10,000 a year: a support for the load end of a small circuit breaker, ten in each indoor panelboard.

It stands on a steel rail. Measure from the rail's top outer edge, midway between two M5 threads in the rail's top face; these lie 11.8 mm inward and 17.5 mm to each side. The rail's outer face is flat from 5 to 22 mm below that edge.

The breaker rests 75 mm above the rail's top. Two M4 screws hold it, 42.5 mm inward and 17.5 mm to each side; they come from the front, and nobody can hold a nut behind them. The next breaker's support is 104.8 mm along the rail.

The panel hangs upright, so the breaker's weight acts along the rail. Allow for all of its 25 N at this end.

At 10,000 a year a progressive die pays, so the bracket is one 2.5 mm galvanised pressing with its threads formed in the sheet. Collars drawn 1.5 mm down give the M4 screws 4 mm of thread, 5.7 turns, and no loose nuts.

An upright plate, 65 mm wide, stands just outside the rail's edge. At its top it turns inward into the shelf, which narrows to 52 mm and ends 55.5 mm in, 13 mm beyond the breaker's screws. A foot 48 mm wide is folded inward from the same plate onto the rail, with two 5.5 mm holes.

The metal left beside the foot forms two ears that run 25 mm down outside the rail and set the bracket square to it. Taken at the shelf, the breaker's 25 N acts 75 mm up: 1,875 N mm over screws 35 mm apart is 54 N on each. At 65 mm wide, it leaves 40 mm to its neighbour.

CAD program (CadQuery, mm):

```python
"""Twin bracket."""

import cadquery as cq

CLEARANCE = {4: 4.5, 5: 5.5, 6: 6.6, 8: 9, 10: 10.5}  # ISO 273 holes, by screw
FIXING_THREAD = 5
BEND_R = 2
PITCH = 34.925  # one pole space, 1 3/8 in
FRAME_T = 2.5
RAIL_OUT = 224.5
TAB_Z = 125
TAB_X = 212.7
BRACKET_T, BRACKET_Z, BRACKET_W, BRACKET_LOW = FRAME_T, 200, 65, 100
BRACKET_TIP, BRACKET_STEP, BRACKET_NOSE_W = 169, 186, 52
BRACKET_FOOT_W, BRACKET_FOOT_L = 48, 20
BRACKET_SCREW_X, BRACKET_HOLE_X, BRACKET_HOLE, BRACKET_SLOT_AT, BRACKET_SLOT = 182, 217, 3, (210, -7), (7, 14)
MOUNT_THREAD = 4
MOUNT_COLLAR = 1.5
FRAME_RELIEF = BEND_R + 1.6 * FRAME_T


def fold(outline, width, t, r=BEND_R):
    """A folded sheet, t thick: outline is its L in XZ, from the outer corner, with the inner corner fourth; r the inside radius."""
    (outer_x, outer_z), (inner_x, inner_z) = outline[0], outline[3]
    return (
        cq.Workplane("XZ", origin=(0, width / 2, 0))
        .polyline(outline)
        .close()
        .extrude(width)
        .edges(cq.selectors.NearestToPointSelector((inner_x, 0, inner_z)))
        .fillet(r)
        .edges(cq.selectors.NearestToPointSelector((outer_x, 0, outer_z)))
        .fillet(r + t)
    )


def rail_bracket(top, tip, width):
    """A shelf for a breaker: its foot lies on the rail's tabs, its ears outside the rail. Origin: the rail's top outer edge."""
    t, low, high, end = BRACKET_T, BRACKET_LOW - TAB_Z, top - TAB_Z, tip - RAIL_OUT
    shelf = fold([(t, high), (end, high), (end, high - t), (0, high - t), (0, low), (t, low)], width, t)
    relief = cq.Workplane("XY", origin=(0, 0, low)).box(
        t, BRACKET_FOOT_W + 2 * t, FRAME_RELIEF - low, centered=(False, True, False)
    )
    foot = fold(
        [(t, 0), (-BRACKET_FOOT_L, 0), (-BRACKET_FOOT_L, t), (0, t), (0, high / 2), (t, high / 2)],
        BRACKET_FOOT_W,
        t,
    )
    return shelf.cut(relief).union(foot)


deck = cq.Workplane("XY", origin=(-RAIL_OUT, 0, BRACKET_Z - TAB_Z))
pair = (-PITCH / 2, PITCH / 2)
screws = [(BRACKET_SCREW_X, y) for y in pair]
depth = BRACKET_T + MOUNT_COLLAR

nose = (
    deck.moveTo((BRACKET_TIP + BRACKET_STEP) / 2, 0)
    .rect(BRACKET_STEP - BRACKET_TIP, BRACKET_NOSE_W)
    .extrude(-BRACKET_T)
)
collars = deck.pushPoints(screws).circle((MOUNT_THREAD + BRACKET_T) / 2).extrude(-depth)
threads = deck.pushPoints(screws).circle(MOUNT_THREAD / 2).extrude(-depth)
holes = deck.pushPoints([(BRACKET_HOLE_X, y) for y in pair]).circle(BRACKET_HOLE / 2).extrude(-depth)
slots = (
    deck.pushPoints([(BRACKET_SCREW_X, 0), BRACKET_SLOT_AT])
    .rect(*BRACKET_SLOT)
    .extrude(-depth)
    .edges("|Z")
    .fillet(1)
)
fixings = (
    cq.Workplane("XY")
    .pushPoints([(TAB_X - RAIL_OUT, y) for y in pair])
    .circle(CLEARANCE[FIXING_THREAD] / 2)
    .extrude(BRACKET_T)
)

result = (
    rail_bracket(BRACKET_Z, BRACKET_STEP, BRACKET_W)
    .union(nose)
    .union(collars)
    .cut(threads)
    .cut(holes)
    .cut(slots)
    .cut(fixings)
)
```
